Forty times a year a survey drone needs this inner part of its right wing, from the body out to y = 330 mm. From the nose tip, x aft, the leading edge runs from x = 174 at y = 0 to 433 at y = 330, the trailing edge from 691 to 714, and the symmetric section thins from 45 to 26 mm. Carbon tubes carry the wing: 8 mm at x = 390, ending at y = 190, and 12 mm at x = 550, running through. Sleeves of 9.1 and 13.1 mm surround them to y = 128. A body lug, 12 × 8 mm with an M3 thread from below at x = 300, y = 70, z = −15, enters the root. An outer panel joins at y = 330 on a 6 mm pin at x = 600. The elevon's hinge starts at (630, 130), swept 9°, with 3 mm hinge legs 25 and 120 mm along it. A 49.4 mm square servo cover lies 51 mm ahead of the hinge, 91 mm along. The servo's lead runs to a socket in the body's side at x = 572, z = 0. The whole wing lifts 44 N; temperatures vary by 40 K.

A light shell is wanted that holds tubes, hinges and a servo bay in true position. PA12, sintered standing along its chord, forms them all at once.

- **Shell:** 0.8 mm skin, three 0.8 mm ribs at y = 125, 190 and 265, and a web at a quarter of the chord. Windows lighten the ribs and pass the servo lead.
- **Tubes:** bores are 9.4 and 13.4 mm round the sleeves, then 8.4 and 12.4 mm round the bare tubes. The wing can slide along the carbon as it shrinks. The front bore is closed 2 mm beyond its tube's end.
- **Root:** the lug has 0.5 mm of room on each side, and one countersunk M3 screw clamps it through a 2.6 mm pad.
- **Hinges:** slots of 3.3 × 5.3 mm let the 3 mm legs shift 1 mm along the span either way before the glue sets, which takes up scatter in the prints.
- **Servo bay:** a rebate 1.4 mm deep, with a 2.5 mm ledge and four M2 insert bosses.

The part in build123d (millimetres):

```python
"""Right inner wing panel."""

import math
from functools import cache
from build123d import *

SIDES = (1, -1)  # either side of a centre
WALL = 0.8
GAP = 0.2  # between printed pieces
BOND = 0.3  # play of a bonded seat, on the diameter
SEAM = 598
FORE = (352, 352, 61)
TAIL = (620, 168, 44)
WING = ((0, 174, 517, 44, 4), (600, 645, 87, 10, 2.5))
HALF_SPAN = WING[1][0]
SPLICE = 330  # each wing is two panels, to fit the printer
M3_CLEAR = 3.4
HEAD_RATIO = 2.24  # countersunk head over thread
INSERT_WALL = 0.5
PAD = 2.6  # thickness under a flush M3 screw
MID_FRAME = 300
RIBS = (125, 190, 265, 398, 465, 532)
FRONT_JOINER, MAIN_JOINER = (390, 8, RIBS[1]), (550, 12, RIBS[3])
JOINERS = (FRONT_JOINER, MAIN_JOINER)
JOINER_PLAY = 0.1
SLEEVE_WALL = 0.5
SLEEVE_END = RIBS[0]
JOINER_FLOAT = 2  # at each end: at -20 C the nylon shrinks 1.5 of it away
WEB_SHARE, RIB_RIM = 0.25, 3
PIN_D = 6
PIN_L = 48
SPLICE_PIN_X = 600
LOCK_X, LOCK_Y, LUG, LUG_Z = MID_FRAME, 70, (12, 19, 8), -15
SOCKET_X = 572
HINGE_X, HINGE_Y, HINGE_SWEEP = 630, 130, 9
ELEVON_L = 445
COVE_GAP = 0.8
COVE_LIP = 4.5
END_GAP = 2
HINGES = (25, 120, 271, 420)
HINGE_LEG_D = 3
HINGE_LEG_L = 20
HINGE_FLOAT = 1
COVER_AT, COVER_W, COVER_T, COVER_SCREWS, COVER_PAD = (-51, 91), 50, 1.2, 40, 2
BREAK = 0.5
UP = (Align.CENTER, Align.CENTER, Align.MIN)
DOWN = (Align.CENTER, Align.CENTER, Align.MAX)
HINGE = Plane((HINGE_X, HINGE_Y, 0)).rotated((0, 0, -HINGE_SWEEP))


def hull_radius(x):
    centre, half, radius = FORE if x <= SEAM else TAIL
    return radius * math.sqrt(1 - ((x - centre) / half) ** 2)


def meridian(ellipsoid, inset):
    """One ellipsoid's outline from its tip to the seam, inset square to the skin."""
    centre, half, radius = ellipsoid
    tip, seam = math.pi if ellipsoid is FORE else 0, math.acos((SEAM - centre) / half)
    points = []
    for k in range(32):
        turn = tip + (seam - tip) * k / 32
        normal = Vector(radius * math.cos(turn), 0, -half * math.sin(turn)).normalized()
        points.append(Vector(centre + half * math.cos(turn), 0, -radius * math.sin(turn)) - normal * inset)
    return Edge.make_spline([*points, Vector(SEAM, 0, inset - hull_radius(SEAM))], parameters=list(range(33)))


@cache
def hull(inset, *ellipsoids):
    """The body's solid, or one end of it, inset from the skin."""
    edges = [meridian(ellipsoid, inset) for ellipsoid in ellipsoids]
    if len(edges) == 1:
        edges.append(Edge.make_line((SEAM, 0, 0), edges[0] @ 1))
    outline = Wire([*edges, Edge.make_line(edges[0] @ 0, edges[1] @ 0)])
    return Solid.revolve(Face(outline), 360, Axis.X)


def radial(x, radius, angle):
    """A plane that faces away from the body's axis, at an angle from the right wing."""
    way = Vector(0, 1, 0).rotate(Axis.X, angle)
    return Plane(Vector(x, 0, 0) + way * radius, x_dir=(1, 0, 0), z_dir=way)


def across(y):
    """A sketch plane across the span: its x is the chord, its y is up, it faces inward."""
    return Plane.XZ.offset(-y)


def row_at(rows, y):
    """Leading edge, chord, thickness and trailing edge's thickness at a span."""
    return [a + (b - a) * y / rows[1][0] for a, b in zip(rows[0][1:], rows[1][1:])]


def skin_point(rows, y, share):
    """The upper skin at a share of the chord: a NACA four-digit section with a blunt end."""
    nose, chord, thick, edge = row_at(rows, y)
    naca = 0.2969 * share**0.5 - 0.126 * share - 0.3516 * share**2 + 0.2843 * share**3 - 0.1036 * share**4
    return Vector(nose + chord * share, y, 5 * thick * naca + edge / 2 * share)


def half_depth(x, y):
    nose, chord, *_ = row_at(WING, y)
    return skin_point(WING, y, min(max((x - nose) / chord, 0), 1)).Z


def aerofoil(rows, y, inset):
    """The section at a span, inset square to the swept skin."""
    last, upper = 1 - 1.2 * inset / row_at(rows, y)[1], []
    for k in range(19):
        share = last * (k / 18) ** 2
        point = skin_point(rows, y, share)
        along = skin_point(rows, y, share + 1e-9) - point
        normal = Vector(-along.Z, 0, along.X).normalized() if k else Vector(-1, 0, 0)
        sweep = normal.dot(skin_point(rows, y + 1, share) - point)
        upper.append(point - normal * inset * math.hypot(1, sweep))
    ways = [Vector(0, 0, upper[1].Z), upper[-1] - upper[-2]]
    top = Edge.make_spline(upper, ways, parameters=list(range(19)), scale=False)
    bottom = top.mirror(Plane.XY)
    return Wire([top, Edge.make_line(top @ 1, bottom @ 1), bottom])


@cache
def blade(rows, start, end, inset=0):
    """A wing or fin between two spans."""
    return Solid.make_loft([aerofoil(rows, y, inset) for y in (start, end)], ruled=True)


def countersink(d, clear, depth):
    """The seat of an ISO 10642 screw whose head lies at the current place."""
    CounterSinkHole(clear / 2, HEAD_RATIO * d / 2, depth, counter_sink_angle=90)


def sleeve_d(joiner):
    return joiner[1] + JOINER_PLAY + 2 * SLEEVE_WALL


def collar_bore(joiner, y):
    """The radius of a wing's collar: round the sleeve near the root, and round the bare joiner beyond it."""
    return (sleeve_d(joiner) + BOND) / 2 if y <= SLEEVE_END else joiner[1] / 2 + GAP


WING_LOCK = Plane((LOCK_X, LOCK_Y, LUG_Z), x_dir=(1, 0, 0), z_dir=(0, 0, -1))


def hinge_section(station):
    """Nose radius, chord and trailing edge's half thickness of the elevon."""
    point = HINGE.from_local_coords((0, station, 0))
    behind = [sum(row_at(WING, y)[:2]) for y in (point.Y, point.Y + 1)]
    chord = (behind[0] - point.X) / (HINGE.x_dir.X - HINGE.x_dir.Y * (behind[1] - behind[0]))
    return half_depth(point.X, point.Y), chord, row_at(WING, point.Y)[3] / 2


def along_hinge(station, x=0, z=0):
    """A plane that faces outward along the right hinge."""
    return Plane(HINGE.from_local_coords((x, station, z)), x_dir=HINGE.x_dir, z_dir=HINGE.y_dir)


@cache
def cove(grow):
    """The room of the elevon, with the hollow in which its nose turns"""
    start, length = -END_GAP - grow, ELEVON_L + 2 * (END_GAP + grow)
    with BuildPart() as room:
        with Locations(along_hinge(start)):
            Cone(*[hinge_section(station)[0] + COVE_GAP + grow for station in (0, ELEVON_L)], length, align=UP)
        with Locations(along_hinge(start, -COVE_LIP - grow)):
            Box(100, 40, length, align=(Align.MIN, Align.CENTER, Align.MIN))
    return room.part


def web_x(y):
    return skin_point(WING, y, WEB_SHARE).X


def rib_windows(y, taken=()):
    """Lightening holes along a rib, between the web, the sleeves, the servo lead and the cove"""
    nose, chord, *_ = row_at(WING, y)
    end = HINGE_X + (y - HINGE_Y) * math.tan(math.radians(HINGE_SWEEP)) - 12 if y > HINGE_Y else nose + chord - 45
    posts = [(web_x(y), 2), *taken, *[(joiner[0], sleeve_d(joiner) / 2 + 3) for joiner in JOINERS if y <= joiner[2]]]
    if y < RIBS[2]:
        posts.append((SOCKET_X, 11))
    with BuildSketch() as windows:
        start = nose + 0.03 * chord + 4
        for stop, half in sorted([*posts, (end, 0)]):
            room = stop - half - start
            count = math.ceil(room / 48) if room > 9 else 0
            for k in range(count):
                length, x = room / count - 3, start + (k + 0.5) * room / count
                height = 2 * (min(half_depth(x - length / 3, y), half_depth(x + length / 3, y)) - RIB_RIM)
                with Locations((x, 0)):
                    RectangleRounded(length, height, 0.45 * min(length, height))
            start = max(start, stop + half)
        if y < RIBS[2]:
            with Locations((SOCKET_X, 0)):
                SlotOverall(18, 12)
    return windows.sketch


def hinges_between(start, end):
    return [station for station in HINGES if start < along_hinge(station).origin.Y < end]


def hinge_socket(station):
    """A plane on the right hinge that faces forward, into the wing."""
    return Plane(along_hinge(station).origin, x_dir=(0, 0, 1), z_dir=-HINGE.x_dir)


def panel_room(start, end):
    """The hollow of a wing panel, less its ribs, web, cove wall and collars"""
    with BuildPart() as room:
        add(blade(WING, start + WALL, end - WALL, WALL))
        add(cove(WALL), mode=Mode.SUBTRACT)
        root, tip = Vector(web_x(0), 0, 0), Vector(web_x(HALF_SPAN), HALF_SPAN, 0)
        web = Plane(root, x_dir=tip - root, z_dir=(tip - root).cross(Vector(0, 0, 1)))
        stretch, bays = (tip - root).length / HALF_SPAN, sorted((FORE[2], *RIBS, SPLICE, HALF_SPAN))
        with BuildSketch(web):
            Rectangle((tip - root).length, 60, align=(Align.MIN, Align.CENTER))
            for inner, outer in zip(bays, bays[1:]):
                for share in (0.28, 0.72):
                    y = inner + (outer - inner) * share
                    with Locations((y * stretch, 0)):
                        SlotOverall(27, min(22, 1.1 * half_depth(web_x(y), y)), mode=Mode.SUBTRACT)
        extrude(amount=WALL / 2, both=True, mode=Mode.SUBTRACT)
        for y in (y for y in RIBS if start < y < end):
            with BuildSketch(across(y)):
                Rectangle(800, 60, align=(Align.MIN, Align.CENTER))
                add(rib_windows(y), mode=Mode.SUBTRACT)
            extrude(amount=WALL / 2, both=True, mode=Mode.SUBTRACT)
        for joiner in JOINERS:
            for y in (y for y in (*RIBS, SPLICE) if start <= y <= min(end, joiner[2])):
                with Locations(radial(joiner[0], y - 2, 0)):
                    Cylinder(collar_bore(joiner, y) + 1.2, 8, mode=Mode.SUBTRACT)
            if start < joiner[2] < end:  # the last collar is closed
                with Locations(radial(joiner[0], joiner[2], 0)):
                    Cylinder(collar_bore(joiner, joiner[2]) + 1.2, JOINER_FLOAT + 1, align=UP, mode=Mode.SUBTRACT)
        with Locations(radial(SPLICE_PIN_X, SPLICE, 0)):
            Cylinder(PIN_D / 2 + 1.2, PIN_L + 3, mode=Mode.SUBTRACT)
        for station in hinges_between(start, end):
            with Locations(hinge_socket(station)):
                Box(HINGE_LEG_D + 2.4, HINGE_LEG_D + 2 * HINGE_FLOAT + 2.4, HINGE_LEG_L, align=UP, mode=Mode.SUBTRACT)
                Box(30, WALL, HINGE_LEG_L - 1, align=UP, mode=Mode.SUBTRACT)
    return room.part


def hinge_slot():
    with BuildSketch() as slot:
        RectangleRounded(HINGE_LEG_D + BOND, HINGE_LEG_D + BOND + 2 * HINGE_FLOAT, 1)
    return slot.sketch


def finish_panel(start, end):
    """What both panels share: the cove, the slots in which the hinges are bonded, and the bores of sleeves and pin"""
    add(cove(0), mode=Mode.SUBTRACT)
    for station in hinges_between(start, end):
        extrude(hinge_socket(station) * hinge_slot(), amount=HINGE_LEG_L + 1, mode=Mode.SUBTRACT)
    for joiner in JOINERS:  # a sleeve is glued in the root collar alone; sleeve and joiner slide in the others as the nylon grows and shrinks
        with Locations(radial(joiner[0], 0, 0)):
            Cylinder(collar_bore(joiner, SLEEVE_END), SLEEVE_END + 5, align=UP, mode=Mode.SUBTRACT)
            Cylinder(collar_bore(joiner, joiner[2]), joiner[2] + JOINER_FLOAT, align=UP, mode=Mode.SUBTRACT)
        for y in (y for y in (*RIBS, SPLICE) if start < y <= min(end, joiner[2])):
            with Locations(radial(joiner[0], y - 6, 0)):
                Cone(collar_bore(joiner, y) + BREAK, collar_bore(joiner, y), 3 * BREAK, align=UP, mode=Mode.SUBTRACT)
    with Locations(radial(SPLICE_PIN_X, SPLICE, 0)):
        Cylinder((PIN_D + BOND) / 2, PIN_L + 0.5, mode=Mode.SUBTRACT)
    extrude(across(SPLICE) * rib_windows(SPLICE, [(SPLICE_PIN_X, PIN_D / 2 + 2)]), amount=WALL + 0.1, both=True, mode=Mode.SUBTRACT)


def cover_prism(bay, grow, top=-3):
    """A cover's outline, standing through the lower skin."""
    place, (length, width), _ = bay
    with BuildPart() as prism:
        with BuildSketch(place.offset(top)):
            RectangleRounded(length + 2 * grow, width + 2 * grow, 5 + grow)
        extrude(amount=-20)
    return prism.part


def under_wing(point, square=False):
    """A plane on the right wing's lower skin that faces straight down, or square to the skin."""
    x, y, depth = point[0], point[1], half_depth(point[0], point[1])
    slope = (depth - half_depth(x + 1, y), depth - half_depth(x, y + 1)) if square else (0, 0)
    return Plane((x, y, -depth), z_dir=(*slope, -1))


COVER_SEATS = [under_wing(tuple(HINGE.from_local_coords((COVER_AT[0] + a * COVER_SCREWS / 2, COVER_AT[1] + b * COVER_SCREWS / 2)))) for a in SIDES for b in SIDES]
SERVO_BAY = (HINGE.shift_origin(HINGE.from_local_coords(COVER_AT)), (COVER_W, COVER_W), COVER_SEATS)
ROOT = 30  # the lofts start inside the body


def inner_panel(*bays):
    with BuildPart() as room:
        add(panel_room(ROOT, SPLICE))
        add(hull(-GAP - 1, FORE, TAIL), mode=Mode.SUBTRACT)  # root rib
        for joiner in JOINERS:
            with Locations(radial(joiner[0], hull_radius(joiner[0]) + 9, 0)):
                Cylinder(sleeve_d(joiner) / 2 + 1.2, 14, align=DOWN, mode=Mode.SUBTRACT)
                Box(3, 60, 14, align=DOWN, mode=Mode.SUBTRACT)  # a post ties each collar to both skins
        with Locations(WING_LOCK), Locations((0, 5)):  # the pad that is screwed to the body's lug
            Box(LUG[0] + 3, LUG[1] + 5, 10, align=UP, mode=Mode.SUBTRACT)
        for bay in bays:  # land round the cover
            add(cover_prism(bay, 2) - blade(WING, RIBS[0], SPLICE, COVER_T + GAP + 1), mode=Mode.SUBTRACT)
    with BuildPart() as panel:
        add(blade(WING, ROOT, SPLICE))
        add(hull(-GAP, FORE, TAIL), mode=Mode.SUBTRACT)
        add(room.part, mode=Mode.SUBTRACT)
        finish_panel(ROOT, SPLICE)
        # Root windows, the lug's way in and its screw
        extrude(across(FORE[2] + 2) * rib_windows(FORE[2] + 2, [(LOCK_X, LUG[0] / 2 + 3)]), amount=FORE[2] - ROOT, mode=Mode.SUBTRACT)
        with Locations(WING_LOCK):
            Box(LUG[0] + 1, 2 * LUG[1], LUG[2] + 0.5, align=DOWN, mode=Mode.SUBTRACT)
        with Locations(WING_LOCK.offset(PAD)):
            countersink(3, M3_CLEAR, 4)
        # Bays
        for bay in bays:
            add(cover_prism(bay, 0) - blade(WING, RIBS[0], SPLICE, COVER_T + GAP), mode=Mode.SUBTRACT)
            add(cover_prism(bay, -2.5), mode=Mode.SUBTRACT)
            with Locations(*[seat.offset(-COVER_PAD) for seat in bay[2]]):
                Cylinder(4.2, 5.5, align=DOWN)
                Cylinder(3.6, 3, align=UP, mode=Mode.SUBTRACT)
                Hole(1 + INSERT_WALL, 6)
    return panel.part


with BuildPart() as panel:
    add(inner_panel(SERVO_BAY))

result = panel.part
```
